- Pulls one end of a conveyor's tail roller rearward to tension the belt: 320 N.
- Datum: the roller axle's centre in its working position; y rearward.
- Axle: 11 mm hexagon, 12.7 across corners. It enters 11 mm deep from the side and must move 10 mm forward and 16 back.
- An M6 bolt, fully threaded, comes from the rear at the axle's height, through a lug whose near face is at y 58. Its tip is at y 24 and stays there as turning the bolt draws the axle back.
- The bolt's line is 9 mm outside the side channel's web, on which this part slides.
- The channel gives 94 mm of height and 28 mm of depth.
- Two per conveyor, 400 a year.

This is a short link between an axle and a bolt, so it is sawn 54 long from 25 x 20 mm S235 flat bar, milled to 18 x 24 mm in section, then drilled, tumbled and zinc plated.

A 13 mm cross hole takes the hexagon's 12.7 mm corners. It leaves 5.5 mm of steel above and below, where 320 N is only 1.6 MPa (320/(2 x 5.5 x 18)).

The block ends 42 mm behind the axle, so it can travel exactly 16 mm before it meets the lug. The M6 thread fills the last 16 mm, more than two and a half diameters. Ahead of it the bore opens to 6.6 mm, because the bolt's tip runs further in as the belt is tightened. At full take-up the tip is 8 mm from the axle's centre and still clears its corners.

The model, in CadQuery:

```python
"""Take-up block. Sits on the tail axle's end; the spring under the bolt's head draws it toward the lug. The origin is the block's middle, 15 mm behind the axle's centre."""

import cadquery as cq

TAKE_UP = (18, 54, 24)
TAKE_UP_THREAD = 16
TAKE_UP_BORE, TAKE_UP_EYE = 13, (TAKE_UP[2] - TAKE_UP[1]) / 2  # the axle's hole, and its place from the block's middle
CLEAR = {3: 3.4, 4: 4.5, 5: 5.5, 6: 6.6, 8: 9}

block = (
    cq.Workplane("XY")
    .box(*TAKE_UP)
    .faces(">X")
    .workplane(origin=(0, TAKE_UP_EYE, 0))
    .hole(TAKE_UP_BORE)
    .faces("<Y")
    .workplane(origin=(0, 0, 0))
    .cboreHole(6, CLEAR[6], TAKE_UP[1] - TAKE_UP_THREAD)
)

result = block
```
